At each impeller's eye, water at the stage's outlet pressure wants to leak back to the inlet. Your ring closes that gap. It doesn't turn.

Heights count from the flat top of the fixed neck that it lies on:
- The neck's bore is 113 mm.
- The impeller's eye is 110 mm across outside and straight from −2 to +10. It turns at 2975 rpm and may touch the ring now and then.
- A sheet cap holds the ring down. Its underside is at +3.2, it is 1 mm thick, and its hole is 119.4 mm across. Under it there is room out to 134 mm.

Up to 2.3 bar acts across the ring and presses it onto the neck. The shaft can move 0.15 mm sideways in its bushes, and the chambers are not perfectly in line.

Clean water to 80 °C, sometimes chlorinated. Six per pump, 9,000 a year.

A ring fixed to the neck would need enough play for every error between chambers and shaft. This one floats, so 0.25 mm radial clearance round the eye is enough, and less water leaks back.

Its section is an L. The flange, 128 mm across and 3 mm thick, lies on the neck, where the pressure holds it tight. It has 0.2 mm play under the cap, so it isn't clamped. The collar rises through the cap's hole with about 1 mm to spare all round, which is the ring's float. It brings the whole ring to a height of 8 mm, which makes the leak path longer than the flange alone would.

The eye passes at 311.5 × 0.055 = 17 m/s. PEEK can be touched at that speed without seizing on the steel, and stands hot, chlorinated water. At 9,000 a year it is moulded. Flange and collar are both about 3 mm thick, so they cool evenly. The bore is then turned, as moulding alone wouldn't hold the clearance.

The part in OpenSCAD (millimetres):

```openscad
// Neck ring.

$fn = 240;

EYE_R = 55;
NECK_RING_BORE = EYE_R + 0.25;
NECK_RING_LEAD = 0.5;
NECK_RING_FILLET = 0.8;
NECK_RING_LINE = [
    [NECK_RING_BORE + NECK_RING_LEAD, 0],
    [63.5, 0],
    [64, 0.5],
    [63.9, 3],
    [58.4, 3],
    [58.2, 8]
];

top = NECK_RING_LINE[len(NECK_RING_LINE) - 1][1];

// Fills the inner corners of a profile with arcs of radius r.
module fillet(r) {
    offset(r = -r) offset(delta = r) children();
}

rotate_extrude()
    fillet(NECK_RING_FILLET)
        polygon(concat(NECK_RING_LINE, [
            [NECK_RING_BORE + NECK_RING_LEAD, top],
            [NECK_RING_BORE, top - 2 * NECK_RING_LEAD],
            [NECK_RING_BORE, NECK_RING_LEAD]
        ]));
```
